Two side plates of a breaker's mechanism must be held apart and square by cross pieces, which also serve as end stops for moving parts. Each breaker has two of them, so 100,000 are needed a year.

- The plates are steel, 1.5 mm thick, with inner faces 30 mm apart and 3.1 mm holes in line.
- The joint is made once, when the mechanism is closed, and is never opened again.
- Outside each plate, about 1.5 mm is free to the case wall.
- On one of the two, a moulded carrier and a steel cradle stop near mid-length, 2.5 mm from its axis, from different sides; on the other, only the cradle.
- Steady load at mid-length: about 100 N after a trip, as 57 N push on the cradle 15 mm from its pivot and the piece stops it at 8.5 mm (57 × 15 / 8.5). Blows come on top each time the breaker opens.

A round pin suits stops that arrive from different sides, since it needs no alignment about its axis. The stops' distance from the axis sets its diameter at 5 mm. Taken as a beam resting on its ends, it bears 100 × 30 / 4 = 750 N mm, or 750 / 12.3 = 61 N/mm², which mild steel stands well.

The body is exactly 30 mm long. Its shoulders set the plates' distance, so assembly needs no gauge or loose sleeve. At each end a 3 mm tenon passes through the plate's 1.5 mm and is staked to a head 4.2 mm wide and 0.9 mm high. That stays within the 1.5 mm free outside, where a screw head would hardly fit.

Cold heading forms the body and both tenons from wire without chips, which pays at 100,000 a year. The soft, low-carbon steel lets the ends spread without cracking. Zinc plating protects it from rust.

The model, in FreeCAD:

```python
"""Spacer, drawn with its ends staked. Before that, each tenon is a plain 3 mm wide and 3.3 mm long, to pass through the plate."""

import FreeCAD as App
import Part
from FreeCAD import Vector

PLATE_T = 1.5
FRAME_IN = 15
TENON_D = 3
STAKE_D = 4.2
STAKE_H = 0.9
SPACER_D = 5
TENON, STAKE = (TENON_D, PLATE_T), (STAKE_D, STAKE_H)
PINS = {"spacer": [STAKE, TENON, (SPACER_D, 2 * FRAME_IN), TENON, STAKE]}


def make_pin(steps):
    """A stepped pin, centred on the origin."""
    z = -sum(length for _, length in steps) / 2
    cylinders = []
    for diameter, length in steps:
        cylinders.append(Part.makeCylinder(diameter / 2, length, Vector(0, 0, z)))
        z += length
    return cylinders[0].multiFuse(cylinders[1:]).removeSplitter()


result = make_pin(PINS["spacer"])
Part.show(result)
```
